Background: under the top slab of a rustic, low-cost TV cabinet, a visible front member joins the posts, steadies two uprights and holds the slab's front edge in place.

Requirements, measured from the cabinet's centreline, front face and the ground:
- 100 pieces a year; the shop's router has an 8 mm cutter.
- Post faces stand 673 mm either side, with mortises 20 high, 18 wide and 31 deep, centred at height 693 and depth 35.
- The slab's underside is at 712. It has pilot holes for 4.8 × 70 screws at 337 and 617 either side, depth 35. The slab is 38 thick, and its front edge must not wander as it swells.
- Uprights, 57 wide, end at 674, centred 252.5 either side and 35 back, with tenons 38.8 wide × 17.8 × 20 long pointing up.
- Partitions meet the rear face at depth 70.
- Doors reach up to 671.
- Load: 250 N from a television, this rail's half of the 500 N that the slab carries, at worst midway between the uprights.

The rail fills the 38 mm between uprights and slab, and runs back 70 mm to the partitions. Sawn pine suits the look and the price.

The upright mortises are 21 mm deep, leaving 17 mm of wood above. That is enough: the television's moment between uprights is 250 × 448 / 4 = 28,000 N·mm. Even if all of it fell on those 17 mm, the stress would be 28,000 / (70 × 17² / 6) = 8.3 MPa.

End tenons are 19.8 mm high, 17.8 thick and 30 long. The mortises have corners relieved by the 8 mm cutter, so square tenons go home.

Four plain 5.5 mm holes pass through for the slab's screws. They are round, not slotted, because this rail is where the slab is located, and they clear the thread so that the screw pulls the slab down. A 70 mm screw has about 31 mm left in the slab after the rail and a washer.

CAD program (FreeCAD, mm):

```python
"""Upper front rail, its front toward -Y and its top toward +Z.

The origin is the rail's middle: on the cabinet's centreline, 35 mm behind
the front face and 693 mm above the ground.
"""

import FreeCAD as App
import Part
from FreeCAD import Vector

WIDTH = 1460
POST, RAIL, FRAME = 57, 38, 70  # wide face, narrow face and depth of the frame's stock
BAY = 448
FIT, END_ROOM = 0.2, 1  # play at the glue faces; room at sawn ends, so that shoulders close
MORTISE, SHOULDER, TENON, STUB = 18, 9, 30, 20
RELIEF, RELIEF_IN = 8, 2.5  # the cutter runs into each corner, so that square tenons seat
LEAD_IN = 2  # chamfer at the mouth of the case's mortises, under the shoulders
TOP_PITCH = 280  # the screws stand over the cupboards, where a driver has room
TOP_HOLE = 5.5
SPAN = WIDTH - 2 * POST
STILE_X = (BAY + POST) / 2
DOOR_X = (SPAN + BAY) / 4 + POST / 2


def row(count, pitch, middle=0):
    return [middle + (n - (count - 1) / 2) * pitch for n in range(count)]


TOP_SCREW_X = row(2, TOP_PITCH, -DOOR_X) + row(2, TOP_PITCH, DOOR_X)


def block(length, deep, height, bottom):
    """A box centred on the z axis, standing at the height bottom."""
    return Part.makeBox(length, deep, height, Vector(-length / 2, -deep / 2, bottom))


def tenoned(length, deep, face, tenon):
    """A frame member along x with a four-shouldered tenon at each end."""
    thick = face - 2 * SHOULDER - FIT
    return block(length, deep, face, -face / 2).fuse(
        block(length + 2 * tenon, MORTISE - FIT, thick, -thick / 2)
    )


def mortise(face, tenon):
    width = face - 2 * SHOULDER
    depth = tenon + END_ROOM
    room = block(width, MORTISE, depth, 0)
    reliefs = [
        Part.makeCylinder(RELIEF / 2, depth, Vector(x, y, 0))
        for x in row(2, width - 2 * RELIEF_IN)
        for y in row(2, MORTISE - 2 * RELIEF_IN)
    ]
    # the lead-in starts below the mouth, so that its chamfer ends right at z = 0
    lead_in = block(width + 2 * LEAD_IN, MORTISE + 2 * LEAD_IN, LEAD_IN + RELIEF_IN, -LEAD_IN)
    upright = [e for e in lead_in.Edges if e.BoundBox.ZLength > 1]
    lead_in = lead_in.makeFillet(RELIEF_IN + LEAD_IN, upright)
    top = [e for e in lead_in.Edges if e.BoundBox.ZMin > RELIEF_IN - 0.1]
    lead_in = lead_in.makeChamfer(RELIEF_IN, top)
    return room.multiFuse(reliefs + [lead_in]).removeSplitter()


rail = tenoned(SPAN, FRAME, RAIL, TENON)
for x in (-STILE_X, STILE_X):
    rail = rail.cut(mortise(POST, STUB).translated(Vector(x, 0, -RAIL / 2)))

for x in TOP_SCREW_X:
    rail = rail.cut(Part.makeCylinder(TOP_HOLE / 2, RAIL + 2, Vector(x, 0, -RAIL / 2 - 1)))

result = rail.removeSplitter()
Part.show(result)
```
